Joins a gear reducer to a wheel axle, inside a closed bell. 240 are needed a year.

Distances run from the reducer's mounting face along the common axis:
- Reducer shaft: 14 mm, ends at 31 mm. Key 5 x 5 x 20 from 8 to 28 mm.
- Axle end: 14 mm, from 34 mm to a shoulder at 59 mm. Same key, from 36 to 56 mm.
- The bell's floor is at 6 mm; up to 43 mm across is free.
- Tools reach in only through a slot in the bell, 12.4 mm wide, from 16 to 49 mm, its middle 11.5 mm to one side of the axis.
- Both shafts are piloted in line.
- Torque 23 N·m, 45 N·m peak, reversing all day.
- The drive must come off without disturbing the axle.

Since the pilots hold the shafts in line, a rigid sleeve will do. Reversing torque would hammer loose keys, so the sleeve also has to grip.

It is turned from C45, 34 mm across and 51 mm long, which leaves 1 mm at each end and 24 mm on each shaft. The 14 mm bore is reamed, and a 5 mm keyway is broached right through for both keys. Opposite the keyway a 1.6 mm slit runs the full length. Two M6 screws close it, one over each shaft, at 22 and 43 mm. They lie 11.5 mm off the axis, in line with the bell's slot, and their heads sink into counterbores that open toward it.

The keys can take the peak alone: 45 N·m at 7 mm is 6,430 N, over 15 x 2 mm of flank 214 MPa, which C45 bears. Loosening the axle's screw lets the drive come off, with the sleeve still on its shaft.

The model, in FreeCAD:

```python
"""Coupling. A slit sleeve, clamped on each shaft by a screw of its own: its grip carries the torque, and the keys back it up.

z runs along the axis toward the axle. z = 0 is the sleeve's axle end, 58 mm from the reducer's mounting face.
"""

import FreeCAD as App
import Part
from FreeCAD import Vector

CLEAR = {3: 3.4, 4: 4.5, 5: 5.5, 6: 6.6, 8: 9, 10: 11}
COUNTERBORE = {3: 6.5, 4: 8, 5: 10, 6: 11}
KEYS = {5: (5, 3, 2.3), 8: (7, 4, 3.3)}  # DIN 6885 by width: height, depth in the shaft, depth in the hub
DRIVE_SHAFT_D = 14
COUPLING = [(34, -51, 0.5), (34, 0, 0.5)]
COUPLING_BORE = [(DRIVE_SHAFT_D, -51, 0.5), (DRIVE_SHAFT_D, 0, 0.5)]
CLAMP_X = -11.5
CLAMP_SEAT = 6
CLAMP_SCREWS_Z = (-36, -15)
CLAMP_SLIT = 1.6


def chamfered(outline):
    """The corners (radius, z) of a turned outline, with its chamfers. An outline begins and ends on an end face."""
    corners = [Vector(d / 2, 0, z) for d, z, _ in outline]
    points = []
    for k, here in enumerate(corners):
        size = outline[k][2]
        for j in (k - 1, k + 1):
            way = (corners[j] - here).normalize() if 0 <= j < len(corners) else Vector(-1, 0, 0)
            points.append(here + way * size)
    return points


def bore_chamfered(bore):
    """The same for a bore, whose mouths open outward."""
    return [Vector(-p.x, 0, p.z) for p in chamfered([(-d, z, size) for d, z, size in bore])]


def turned(outside, bore):
    """Half the section of a turned piece."""
    points = chamfered(outside) + bore_chamfered(bore)[::-1]
    return Part.Face(Part.makePolygon(points + points[:1]))


def hole(piece, top, d, depth):
    return piece.cut(Part.makeCylinder(d / 2, depth, top, Vector(0, -1, 0)))


def counterbored(piece, top, size, sunk, depth):
    piece = hole(piece, top, CLEAR[size], depth)
    return hole(piece, top, COUNTERBORE[size], sunk)


def keyway(piece, bore, width, low, high):
    """A broached keyway on the +x side of a bore along z."""
    return piece.cut(Part.makeBox(bore / 2 + KEYS[width][2], width, high - low, Vector(0, -width / 2, low)))


CLAMP_SCREWS = [Vector(CLAMP_X, CLAMP_SEAT, z) for z in CLAMP_SCREWS_Z]

d, low, _ = COUPLING[0]
coupling = turned(COUPLING, COUPLING_BORE).revolve(Vector(0, 0, 0), Vector(0, 0, 1), 360)
coupling = keyway(coupling, DRIVE_SHAFT_D, 5, low, 0)
coupling = coupling.cut(Part.makeBox(d, CLAMP_SLIT, -low, Vector(-d, -CLAMP_SLIT / 2, low)))
for seat in CLAMP_SCREWS:
    coupling = counterbored(coupling, seat + Vector(0, d, 0), 6, d, d + CLAMP_SEAT)
    coupling = hole(coupling, seat, 6, d)

result = coupling.removeSplitter()
Part.show(result)
```
